- A vertical square tube, 50.8 mm wide with a 3 mm wall and corners of 6 mm radius, carries two brackets: one for a handle, one for an air cylinder. This part is the back half of each bracket's clamp.
- Datum: the tube's middle line, x across it and z along it.
- The bracket on the opposite face has four M8 threads at x ±33, z ±15.
- A dowel in that bracket takes the load along the tube. What remains is a couple of up to 160 N m that tries to pry the bracket off.
- The tube's thin wall limits the screws to 7 N m each.
- Air tubes run past, 15 mm off the tube's face and within x ±26.
- Needed each year: 120.

This is a plain strap. I laser-cut it from 9.53 mm S235, 90 × 56 mm, with four 9 mm holes that match the bracket's threads. Each hole's edge passes the tube's side by 3 mm.

At 7 N m a screw pulls about 7 / (0.2 × 0.008) = 4.4 kN. The prying couple, taken about the plate's edge at z = 28, adds about 1.7 kN to each screw of the far row, so the clamp stays shut.

The thickness comes from bending. Two screws pull 8.8 kN at x = 33, the couple adds up to 1.7 kN to one and 0.5 kN to the other, and the tube supports the plate out to 19.4, where its corner begins. 11,000 × 13.6 / 848 mm³ = 176 MPa, which S235 takes. The plate also stays well inside the 15 mm that the tubes leave. The screws' heads don't: they stand 17.5 mm off the tube's face. They begin at x = 26.5, only 0.5 mm beside the outermost air tube, so the air tubes must be kept between them.

CAD program (FreeCAD, mm):

```python
"""Clamp plate, drawn flat: y runs along the tube, and the face at z = 9.53 bears on it."""

import FreeCAD as App
import Part
from FreeCAD import Vector

T10 = 9.53
CLEAR = {4: 4.5, 5: 5.5, 6: 6.6, 8: 9, 10: 11, 12: 13.5, 14: 15.5, 16: 18}
CLAMP_PLATE, CLAMP_SCREWS = (90, 56), [(x, z) for x in (-33, 33) for z in (-15, 15)]


def holes(points, d, depth):
    """Round holes through the plate."""
    return [Part.makeCylinder(d / 2, depth + 2, Vector(x, y, -1)) for x, y in points]


def rect_plate(width, height, thickness, corner, *patterns):
    plate = Part.makeBox(width, height, thickness, Vector(-width / 2, -height / 2, 0))
    upright = [e for e in plate.Edges if abs(e.CenterOfMass.z - thickness / 2) < 1e-6]
    plate = plate.makeFillet(corner, upright)
    for points, d in patterns:
        plate = plate.cut(holes(points, d, thickness))
    return plate


def make_clamp_plate():
    return rect_plate(*CLAMP_PLATE, T10, 6, (CLAMP_SCREWS, CLEAR[8]))


result = make_clamp_plate()
Part.show(result)
```
